A splash guard hangs under the deck of our outdoor robot, on each side. A chassis flange 2 mm thick lies between guard and deck, but it ends short of the rear, and spray from the wheels gets in behind it.

Take the flange's rear end and the robot's centreline as datum. The open gap is 2 mm high and runs back 65 mm, to where the rear panel's own flange begins. The guard's inner edge is 109 mm from the centreline, and it ends 59 mm back; beyond that there is only the deck above. From 39 mm back, another seal begins 128.5 mm out, and yours must meet it. That seal runs on past the guard's end, pressed against the deck's edge.

The guard is screwed up from below. Nothing moves in use. Range is -20 to +50 °C. Two per robot, 600 a year.

This is a still, flat gap between two sheets, so I fill it with closed-cell foam. It is 3 mm thick and squeezed to 2 mm, a third, which takes up the waviness of the sheets.

The piece is a plain rectangle of 65 x 21 mm. The length fills the whole gap between the two flanges, so its last 6 mm run on past the guard's end. Nothing squeezes them there, so they don't seal: the next seal does that, on the deck's edge. The width runs from the guard's inner edge to 1.5 mm past the start of the next seal, so that the two press together and leave no gap.

A rectangle has no hand: the same piece serves left and right, from one simple steel-rule die. Its adhesive side goes on the guard, so it is in place before the guard is lifted and screwed on.

The model, in build123d:

```python
"""Tail seal, as it lies on the right.

X = 0 is the robot's centreline. Y = 0 is the robot's middle and Y runs forward, so the flange's rear end is at Y = -272. Z = 0 is the guard's top face."""

from build123d import *

FOAM_T = 3
TUB_FLANGE = 130
TUB_END = 272
GUARD_INSIDE = 109
PANEL_SCREWS = [(x, -346) for x in (-116, -22, 22, 116)]


def outline(points, radius=0, plane=Plane.XY):
    """A sketch of straight lines with rounded corners."""
    turn = sum(a[0] * b[1] - a[1] * b[0] for a, b in zip(points, [*points[1:], points[0]]))
    with BuildSketch(plane) as sketch:
        Polygon(*(points if turn > 0 else points[::-1]), align=None)
        if radius:
            fillet(sketch.vertices(), radius)
    return sketch.sketch


def rectangle(u0, u1, v0, v1, radius=0, plane=Plane.XY):
    return outline([(u0, v0), (u1, v0), (u1, v1), (u0, v1)], radius, plane)


def block(x0, x1, y0, y1, z0, z1, radius=0, mode=Mode.ADD):
    extrude(rectangle(x0, x1, y0, y1, radius, Plane.XY.offset(z0)), z1 - z0, mode=mode)


PANEL_FOOT = PANEL_SCREWS[0][1] + 9
y0 = PANEL_FOOT
y1 = -TUB_END

with BuildPart() as seal:
    block(GUARD_INSIDE, TUB_FLANGE, y0, y1, 0, FOAM_T)

result = seal.part
```
